Ten cables and two air lines, up to 9 mm thick, pass through a robot's hollow steel turret shaft and twist by ±60° as it turns; at each end of the shaft, a part must hold the bundle together and keep it off the steel. The shaft has a 56 mm bore with a 2 mm chamfer, and an end face 80 mm across with two M4 threads, 8 mm deep, on a 68 mm circle; its upper end lies in an 80 mm hole, 14 mm below the top of a plate on which the cables spread out. That makes 80 parts a year.

The cables rub on this part with every swing, so it should be smooth and softer than steel. Acetal slides well and bears thinner vapour. I turn it from rod, and one shape serves both ends of the shaft.

A spigot of 55.6 mm goes 20 mm into the shaft and covers its edge. The bore is 50 mm, which leaves a wall of 2.8 mm. The twelve lines fill about 450 of its 1,960 mm², so they have room to shift as they twist.

The flange is 78 mm across, to pass into the 80 mm hole, and 14 mm high, so that at the upper end it finishes level with the plate. Its mouth has a 4 mm chamfer where the cables bend away, and the inner end one of 1 mm. Two screws M4x16 through the flange stop the sleeve from turning with the bundle. In plain holes their steel heads would stand 4 mm above the flange, 1.5 mm from the edge of the mouth, where cables that bend away could chafe on them. So each hole has a counterbore 8 mm wide and 5 mm deep, which sinks the head 1 mm below the face and lets the screw go 7 mm into the shaft. A mouth chamfer of 5 mm would run right up to the counterbores; 4 mm leaves 1 mm of the upper face on their inner side, and the flange's upper outer chamfer of 0.5 mm leaves 0.5 mm on their outer side.

The model, in CadQuery:

```python
"""Cable sleeve."""

import cadquery as cq

CLEAR = {3: 3.4, 4: 4.5, 5: 5.5, 6: 6.6, 8: 9, 10: 11, 12: 13.5, 20: 22}  # ISO 273 medium
LEAD = 0.5  # lead-in chamfer
MAST_BORE = 56
SLEEVE_BORE, SLEEVE_D, SLEEVE_GRIP, SLEEVE_H, SLEEVE_SCREWS = 50, 78, 20, 14, 68

spigot = MAST_BORE - 0.4
piece = (
    cq.Workplane("XY")
    .circle(SLEEVE_D / 2)
    .extrude(SLEEVE_H)
    .edges("%CIRCLE")
    .chamfer(LEAD)
    .faces("<Z")
    .workplane(origin=(0, 0, 0))
    .circle(spigot / 2)
    .extrude(SLEEVE_GRIP)
    .faces(">Z")
    .workplane(origin=(0, 0, 0))
    .hole(SLEEVE_BORE)
)
piece = piece.faces("<Z").edges().chamfer(1)
piece = piece.faces(">Z").edges(cq.selectors.RadiusNthSelector(0)).chamfer(4)

# counterbores keep the heads of the screws M4x16 off the cables
piece = (
    piece.faces(">Z")
    .workplane(origin=(0, 0, 0))
    .polarArray(SLEEVE_SCREWS / 2, 90, 360, 2)
    .cboreHole(CLEAR[4], 8, 5)
)

result = piece
```
